- Carries the left half of a work tray on a standing frame, and lets the tray slide toward or away from the user.
- Datum: the tray's tilt pivot on the centre plane; x forward, y left. The arm's axis lies in one level plane.
- Guide: a sleeve with a 16.5 mm bore, from x = −95 to 10 at y = 158.5.
- Tray seat: a 16.5 mm cross bore at x = 365, from y = 60 to −60. A right-hand arm fills the other half.
- An M6 lever screw rises from below at y = 30 and must keep the tray from tipping round the bore.
- A press-in spring plunger, with a 7 mm body 12 mm long and a 6 mm pin, must stop the tray after 170 mm of travel.
- Load: 100 N downward at the tray's edge, x = 585 with the tray pushed in.
- 300 a year.

The sleeve points forward and the tray's bore runs across, so the arm is an L. One bent bar avoids a welded corner at its most exposed point.

Both bores call for 16 mm bar, solid for strength. With the tray fully out, the load is 745 mm ahead of the sleeve: 100 N × 745 mm / 402 mm³ = 185 MPa. S235 would leave a factor of only 1.27, so the bar is S355.

The bend has a 30 mm centreline radius. The cross leg ends at y = 2, which puts 58 mm of it in the seat and leaves room for the other arm.

A recess 6.2 mm wide and 4 mm deep takes the lever screw's tip, so the tray is held by shape and not by friction alone. The plunger's hole is at x = −268: 170 mm of travel plus half its pin, behind the sleeve. It lies beyond the loaded length, so it does not weaken the arm. The rear end stands 10 mm further back.

The model, in FreeCAD:

```python
"""Left tray arm. z = 0 is the level of its axis, 26 above the tray's tilt pivot."""

import FreeCAD as App
import Part
from FreeCAD import Vector

SHEET = 3
TRAY_BLOCK_Y = (92, 143)
TRAY_ARM_D = 16
TRAY_ARM_FRONT = 365
TRAY_ARM_END = -278
TRAY_ARM_DIMPLE = 4
TRAY_TRAVEL = 170
TRAY_CATCH_D = 6
TRAY_SLEEVE_D = 25
TRAY_SLEEVE_X = (-95, 10)
TRAY_LEVER_Y = 30
ROD_BEND = 30
Z = Vector(0, 0, 1)

TRAY_PLATE_Y = TRAY_BLOCK_Y[1]
TRAY_CATCH_X = TRAY_SLEEVE_X[0] - TRAY_TRAVEL - TRAY_CATCH_D / 2
TRAY_ARM_Y = TRAY_PLATE_Y + SHEET + TRAY_SLEEVE_D / 2


def hole(where, into, d, depth):
    """A cutter that starts 1 outside the rod and ends at depth."""
    return Part.makeCylinder(d / 2, depth + 1, Vector(*where) - into, into)


def bent_rod(path, d, radius):
    """A round rod along two legs that meet at a right angle."""
    start, corner, end = [Vector(x, y, 0) for x, y in path]
    u = (corner - start).normalize()
    v = (end - corner).normalize()
    bend_start = corner - u * radius
    bend_end = corner + v * radius
    centre = bend_start + v * radius

    leg1 = Part.makeCylinder(d / 2, (bend_start - start).Length, start, u)
    disc = Part.Face(Part.Wire(Part.makeCircle(d / 2, bend_start, u)))
    bend = disc.revolve(centre, u.cross(v), 90)
    leg2 = Part.makeCylinder(d / 2, (end - bend_end).Length, bend_end, v)
    return leg1.multiFuse([bend, leg2]).removeSplitter()


def tray_arm_path(side):
    return [(TRAY_ARM_END, side * TRAY_ARM_Y), (TRAY_ARM_FRONT, side * TRAY_ARM_Y), (TRAY_ARM_FRONT, side * 2)]


side = 1

arm = bent_rod(tray_arm_path(side), TRAY_ARM_D, ROD_BEND)
arm = arm.cut(hole((TRAY_ARM_FRONT, side * TRAY_LEVER_Y, -TRAY_ARM_D / 2), Z, 6.2, TRAY_ARM_DIMPLE))  # the lever's tip seats here, so the tray can't tip
arm = arm.cut(hole((TRAY_CATCH_X, side * TRAY_ARM_Y, -TRAY_ARM_D / 2), Z, TRAY_CATCH_D + 1, 12))

result = arm
Part.show(result)
```
